Each end of a small air cylinder needs an elastic stop that takes 0.4 J with 491 N of air thrust behind it. It sits in a metal recess 18.8 mm across and 3 mm deep, undercut to 20 mm over the 1.1 mm next to its floor. A 10 mm rod or screw head passes through the middle and needs air space round it. The face that strikes is flat and covers at least 12 to 17.8 mm in diameter. At one end this face rests on the stop before each stroke, and 0.2 MPa must then start the piston against a 19 N spring and some drag, so air has to get past. Height above the recess lengthens the cylinder. The yearly need is 40,000, greased, at -20 to 70 °C.

The stop has to be soft, tough and open to air, so I mould it in TPU, gated at the rim. A 20 mm rim, 1 mm thick and chamfered, snaps into the undercut and needs no glue. The 18.8 mm body fills the recess, and a 12.4 mm bore leaves 1.2 mm round the rod or screw head.

Three pads stand 2.5 mm proud, with 128 mm² of face in all. I estimate a peak of 1400 N, or 11 MPa on the pads, and 1.4 mm of squash; both need testing.

The 3 mm gaps between the pads feed air to the outer part of the piston. With a closed ring, 0.2 MPa might act only on the 12.4 mm bore and give 24 N, which leaves only 5 N for the drag.

The model, in CadQuery:

```python
"""Bumper."""

import cadquery as cq

LEAD = 0.5
BUMPER_D, BUMPER_BORE, BUMPER_T = 18.8, 12.4, 3  # TPU 90 Shore A, about 1000 N/mm with its pads
BUMPER_RIM_D = 20
BUMPER_RIM_T = 1
PADS, PAD_H, PAD_GAP = 3, 2.5, 3  # the air passes between the pads

gaps = (
    cq.Workplane("XY", origin=(0, 0, BUMPER_T))
    .polarArray(BUMPER_D / 2, 0, 360, PADS)
    .rect(BUMPER_D / 2, PAD_GAP)
    .extrude(PAD_H)
)

bumper = (
    cq.Workplane("XY")
    .circle(BUMPER_RIM_D / 2)
    .extrude(BUMPER_RIM_T)
    .faces("<Z")
    .edges()
    .chamfer(LEAD)
    .union(cq.Workplane("XY").circle(BUMPER_D / 2).extrude(BUMPER_T + PAD_H))
    .cut(gaps)
    .faces("<Z")
    .workplane(origin=(0, 0, 0))
    .hole(BUMPER_BORE)
)

result = bumper
```
